- Rear lid of a servo motor's encoder space. It is the end face that takes knocks in a parcel, and it comes off for repairs.
- Datum: the lid's inner face and the shaft axis.
- It closes a moulded cover, an 80 mm square with hollowed and stepped corners, on a soft gasket. Hard pads at the screws set the gasket's gap.
- M2.5 screws at (35.1, 21.1), (-35.1, -21.1), (21.1, -35.1), (-5.5, 35.1) and (-35.1, 20.2), with heads or washers 5 mm across.
- Inside, a cable connector stands 0.9 mm beyond the datum plane, up to 23.2 mm from the axis, and its wires need room to bend.
- Total height over the datum: 10 mm at most.
- Water, oil mist; 60,000 a year.

A knock on this face should not crack it, so the lid is DC01 steel sheet, 1.2 mm thick, blanked, drawn, trimmed and painted.

A flat lid would press on the cable connector, which stands 0.9 mm too high. A shallow dome gives 3.4 mm of height inside, so 2.5 mm stays free above it. Its top is flat out to about 24.4 mm radius, beyond the plug's far corner, and it meets the rim at about 32 mm. That leaves a flat band for the screws and nearly all of the gasket. Only at the screw at (-5.5, 35.1) does the cover's rim reach in to 31 mm, under the start of the dome. The lid has lifted 0.1 mm there, so the gasket, 1 mm thick when free, is squeezed to 0.8 mm instead of 0.7, which is still a fifth. The dome also stiffens the sheet between its five screws. With a 4 mm inner bend and so little depth, one draw is enough.

The outline follows the cover's rear edge, set in by the cover's draft of 0.2 mm, so no steel edge stands out. The holes are 3.1 mm, which takes up the scatter of the cover's threads. They are pierced after drawing, so the dome can't pull them out of place. The lid stands 4.6 mm high in all.

The part in build123d (millimetres):

```python
"""Lid."""

import functools
import math
from build123d import *

FRAME = 80
HALF = FRAME / 2
SCREW_LOBE, SCREW_LOBE_R = 26.2, 4.5  # the lobe that takes a bracket screw
PLAIN_LOBE, PLAIN_LOBE_R = 24.5, 4
HOLLOW_R = 7.5
SCREW_CIRCLE, SCREW_ANGLE = 82, 31  # bracket screws, and the lid screws behind them
MOULD_DRAFT = 0.6
COVER_L = 20.8
FOOT_SCREW = (20.2, 35.1)
STEP_WALL, STEP_FLOOR, STEP_R, STEP_EDGE_R = 15.2, 31.5, 3.5, 1.5
TURRET_QUARTER = 1  # here the plain lobe stands full height for a through screw, and the lid screw moves aside for the wires
TOP_LID_SCREW = -5.5
LID_T = 1.2
DOME_FOOT_R, DOME_TOP_R, DOME_H, DOME_BEND = 30.2, 25.8, 3.4, 4
LID_HOLE = 3.1


def polar(radius, angle):
    return radius * math.cos(math.radians(angle)), radius * math.sin(math.radians(angle))


def pinwheel(*points):
    """The points of one quarter, repeated every 90 degrees. A third number, a corner's radius, goes along."""
    turns = ((1, 0), (0, 1), (-1, 0), (0, -1))
    return [(c * x - s * y, s * x + c * y, *rest) for c, s in turns for x, y, *rest in points]


SCREW_X, SCREW_Y = polar(SCREW_CIRCLE / 2, SCREW_ANGLE)
BRACKET_SCREWS = pinwheel((SCREW_X, SCREW_Y))
THROUGH_SCREW = pinwheel(FOOT_SCREW)[TURRET_QUARTER]
LID_SCREWS = [(TOP_LID_SCREW, SCREW_X) if k == TURRET_QUARTER else p for k, p in enumerate(BRACKET_SCREWS)]


def rounded(corners):
    """A polygon of corners (x, y, radius)."""
    with BuildSketch() as shape:
        with BuildLine():
            FilletPolyline(*[c[:2] for c in corners], radius=[c[2] for c in corners], close=True)
        make_face()
    return shape.sketch


def turned(*corners):
    """A solid of revolution about Z through corners (radius, z) or (radius, z, fillet)."""
    with BuildPart() as part:
        with BuildSketch(Plane.XZ):
            add(rounded([(*c, 0)[:3] for c in corners]))
        revolve(axis=Axis.Z)
    return part.part


def lean(depth, angle):
    return depth * math.tan(math.radians(angle))


@functools.cache
def frame_outline():
    return rounded(pinwheel((HALF, SCREW_LOBE, SCREW_LOBE_R), (PLAIN_LOBE, SCREW_LOBE, HOLLOW_R), (PLAIN_LOBE, HALF, PLAIN_LOBE_R)))


@functools.cache
def stepped_outline():
    """The frame's section with a step for each foot screw: the encoder housing above its feet."""
    step = rounded([(STEP_WALL, STEP_FLOOR, STEP_R), (FRAME, STEP_FLOOR, 0), (FRAME, FRAME, 0), (STEP_WALL, FRAME, 0)])
    with BuildSketch() as section:
        add(frame_outline())
        with Locations(*[Rot(0, 0, 90 * k) for k in range(4) if k != TURRET_QUARTER]):
            add(step, mode=Mode.SUBTRACT)
        edges = [p for k, p in enumerate(pinwheel((STEP_WALL, HALF), (PLAIN_LOBE, STEP_FLOOR))) if k // 2 != TURRET_QUARTER]
        fillet([section.vertices().sort_by_distance((*p, 0))[0] for p in edges], STEP_EDGE_R)
    return section.sketch


@functools.cache
def lid_outline():
    with BuildSketch() as section:
        add(stepped_outline())
        offset(amount=-lean(COVER_L, MOULD_DRAFT))
    return section.sketch


def dome_profile(outside):
    """(radius, z, fillet) of the lid's inner or outer face, from the axis outward."""
    t = LID_T * outside
    shift = t * math.tan(math.atan2(DOME_H, DOME_FOOT_R - DOME_TOP_R) / 2)
    return [(0, DOME_H + t), (DOME_TOP_R + shift, DOME_H + t, DOME_BEND + t), (DOME_FOOT_R + shift, t, DOME_BEND + LID_T - t), (FRAME, t)]


with BuildPart() as lid:
    add(turned(*dome_profile(False), *reversed(dome_profile(True))))
    extrude(lid_outline(), amount=2 * DOME_H, dir=(0, 0, 1), mode=Mode.INTERSECT)
    with Locations(*LID_SCREWS, THROUGH_SCREW):
        Hole(LID_HOLE / 2)

result = lid.part
```
